One long rail forms the rear edge of the floor frame in a 20 ft container substation. It fills the 5,702 between two corner feet, which are 140 high.

Distances run from the foot at the high-voltage end. Wall posts, 120 wide and 100 deep, stand on the rail with their middles at 922 and 2,792. Nine floor channels and two transformer bearers, all 120 high, end at its inner face. Their tops lie 4 below the rail's top, and a 4 mm floor plate on them finishes flush with it.

When the crane jerks, the bearers press down with 14.4 kN each, at 1,299 and 2,369. The rear wall of 2 mm steel ties this rail to the one under the roof along its whole length.

It lives outdoors, just above a cable trench. 120 a year are needed.

A straight member with plain ends needs no more than a saw, so this is a length of rectangular hollow section, 100 × 140 × 5, welded in. It is as high as the feet and as deep as the posts. The floor channels and plate take 124 of the height, which leaves them 16 clear of the rail's underside.

Between the posts, the bearers bend it with 14.05 kN × 0.423 m = 5.9 kN m. With a section modulus of 87 cm³, that is 68 MPa. This counts on the wall to hold the posts up. With no help from above, it would span 5,702 alone and take 31 kN m, or about 355 MPa, which is the yield of S355. I therefore choose S355: in S235 the rail would yield if that help were under a third.

The outer corners have a radius of 10. The floor plate reaches 2 over the round edge, and the groove that remains takes the weld.

CAD program (FreeCAD, mm):

```python
"""Base rail, drawn about its middle; the foot at the high-voltage end is at x = -2851."""

import FreeCAD as App
import Part
from FreeCAD import Vector


def span(size, middle=0):
    return (middle - size / 2, middle + size / 2)


LENGTH = 6058
BASE_H = 140
RAIL = 100
BASE_WALL = 5
CORNER_L = 178


def bar(wide, high, radius, start, end):
    """A solid bar along x with its long edges rounded."""
    box = Part.makeBox(end - start, wide, high, Vector(start, -wide / 2, -high / 2))
    long_edges = [e for e in box.Edges if e.BoundBox.XLength > (end - start) / 2]
    return box.makeFillet(radius, long_edges)


def hollow(wide, high, wall, start, end):
    """A length of rectangular hollow section."""
    outer = bar(wide, high, 2 * wall, start, end)
    inner = bar(wide - 2 * wall, high - 2 * wall, wall, start, end)
    return outer.cut(inner)


wide = RAIL
high = BASE_H
wall = BASE_WALL
length = LENGTH - 2 * CORNER_L

result = hollow(wide, high, wall, *span(length))
Part.show(result)
```
